The lower right flank of a cleaning robot needs a cover that service staff can pull off by hand to reach the fuses. From the drive wheel's centre, 70 mm above the floor, it closes the side from 407 mm ahead to 2 mm behind and up to 141 mm above, round a wheel of 140 mm. Its outside continues the body's flank, a bow of 3 m radius that stands 32 mm outside the tray's side at the widest place, 235 mm ahead. The tray has rubber catches for ball studs at 340, 230 and 120 mm ahead, 52 mm up, and at 80 mm ahead, 115 mm up. Each holds with 30 N; the studs' 4.2 mm thread-forming shanks start 4.5 mm outside the tray. Two tabs of the panel above hang 10 mm down behind the top edge, 3.3 mm inside the outer face. The nose, the panel above and the rear shell lie flush round the cover, 0.6 mm off. The nose leaves an upper front corner of 60 mm radius; the rear shell has a notch from 98 to 127 mm up, which reaches to 10 mm behind. It is wiped daily; 800 a year.

Pulling all four catches at once would take 120 N, so the cover has to peel off from one end. A finger notch in the rear edge, 25 mm high and 12 mm deep, has its floor 70 mm behind the last catch. The cover turns about the lower row of catches; the notch's middle is 60.5 mm above that row and the upper catch 63 mm, so 30 x 63 / 60.5 = 31 N starts it.

A tab that stood out into the rear shell's notch would give no hold, since the shell would leave only 2 mm round it. With the cover notched too, the two notches face each other and leave 12 + 8 = 20 mm for a gloved finger, which hooks behind the cover's edge.

The bowed shape with bosses on its back calls for injection moulding; a formed sheet would need the bosses glued on. ABS takes the flexing, and its smooth face is easy to wipe. The wall is 3 mm, which leaves 0.3 mm to the panel's tabs.

Four 8 mm bosses reach in from the skin to the studs' seats. They are cored to about 3.3 mm for the thread-forming shanks. The arch has a radius of 81 mm, 12 mm clear of the tyre, and is open downward, so the cover comes off sideways past the wheel. The lower edge ends 33 mm above the floor, well over any door strip.

CAD program (CadQuery, mm):

```python
"""Right skirt.

The origin lies on the floor under the middle of the drive axle, 70 mm below the wheel's centre; the nose points to -x and the robot's right side to +y.
"""

from math import radians, sqrt, tan
import cadquery as cq

WALL = 3  # of the mouldings
BOW_X, BOW_R = -235, 3000  # the flanks are arcs in plan, widest at this x
CORNER_R = 55
HULL = [(20, -570, 66, 245), (260, -568, 67, 245), (500, -559, 56, 233), (740, -545, 38, 214)]  # z, front, rear, half width
HEM_Z = 33
SKIRT_FRONT, SKIRT_REAR, SKIRT_TOP, SKIRT_R, ARCH_R = -407, 2, 211, 60, 82
SKIRT_NOTCH = (-10, 170, 195)  # finger notch in the rear edge: x of its floor, z from, z to
BOSS_D, BOSS_PILOT = 8, 3.3  # for 4.2 mm thread-forming screws
SKIRT_BOSSES = [(-340, 122), (-230, 122), (-120, 122), (-80, 185)]
CATCH_HEAD, CATCH_HEX = 2, 2.5  # they lie between sheet and boss
WHEEL_D = 140
AXLE_Z = WHEEL_D / 2
TRAY_HALF = 215


def outline(points, y, depth):
    """A plate from corners (x, z) or (x, z, radius) that stands from y toward -y."""
    plate = cq.Workplane("XZ", origin=(0, y, 0)).polyline([p[:2] for p in points]).close().extrude(depth)
    for x, z, r in (p for p in points if len(p) == 3):
        plate = plate.edges(cq.selectors.NearestToPointSelector((x, y - depth / 2, z))).fillet(r)
    return plate


def boss(x, y, z, reach, skin, inner, d=BOSS_D, pilot=BOSS_PILOT, deepest=60):
    """Screw boss that stands from y into the wall, cored down to that wall."""
    start, out = cq.Vector(x, y, z), cq.Vector(0, -1, 0)
    taper = reach * tan(radians(0.6))
    depth = cq.Edge.makeLine(start, start + out * deepest).intersect(inner.val()).Edges()[0].Length()
    post = cq.Solid.makeCone(d / 2, d / 2 + taper, reach, start, out)
    core = cq.Solid.makeCone(pilot / 2 + 0.05, pilot / 2 + 0.05 - depth * tan(radians(0.55)), depth + 0.8, start, out)
    return cq.Workplane(obj=post).intersect(skin).cut(cq.Workplane(obj=core))


def ring(z, front, rear, half, inset=0):
    """The body's outline in plan: straight ends, bowed flanks, round corners."""
    front, rear, half, r, bow = front + inset, rear - inset, half - inset, CORNER_R - inset, BOW_R - inset
    ends = []
    for x, cx in ((front, front + r), (rear, rear - r)):
        cy = half - bow + sqrt((bow - r) ** 2 - (cx - BOW_X) ** 2)
        out = bow / (bow - r)
        ends.append(((x, cy), (BOW_X + (cx - BOW_X) * out, half - bow + (cy - half + bow) * out)))
    (a, b), (d, c) = ends
    a2, b2, c2, d2 = ((x, -y) for x, y in (a, b, c, d))
    return (
        cq.Workplane("XY", origin=(0, 0, z))
        .moveTo(*a)
        .lineTo(*a2)
        .radiusArc(b2, -r)
        .radiusArc(c2, -bow)
        .radiusArc(d2, -r)
        .lineTo(*d)
        .radiusArc(c, -r)
        .radiusArc(b, -bow)
        .radiusArc(a, -r)
        .close()
        .val()
    )


def trunk(inset=0):
    return cq.Workplane(obj=cq.Solid.makeLoft([ring(*section, inset) for section in HULL]))


def make_left_skirt():
    notch_x, notch_low, notch_high = SKIRT_NOTCH
    inner, middle = trunk(WALL), trunk(WALL / 2)
    skirt = outline(
        [
            (SKIRT_FRONT, HEM_Z),
            (-ARCH_R, HEM_Z, 5),
            (-ARCH_R, AXLE_Z + ARCH_R, ARCH_R - 1),
            (SKIRT_REAR, AXLE_Z + ARCH_R),
            (SKIRT_REAR, notch_low - 3),
            (notch_x, notch_low, 2),
            (notch_x, notch_high, 2),
            (SKIRT_REAR, notch_high + 3),
            (SKIRT_REAR, SKIRT_TOP, 2),
            (SKIRT_FRONT, SKIRT_TOP, SKIRT_R),
        ],
        -200,
        60,
    )
    skirt = skirt.intersect(trunk()).cut(inner)
    for x, z in SKIRT_BOSSES:
        skirt = skirt.union(boss(x, -TRAY_HALF - CATCH_HEAD - CATCH_HEX, z, 40, middle, inner))
    return skirt


result = make_left_skirt().mirror("XZ")
```
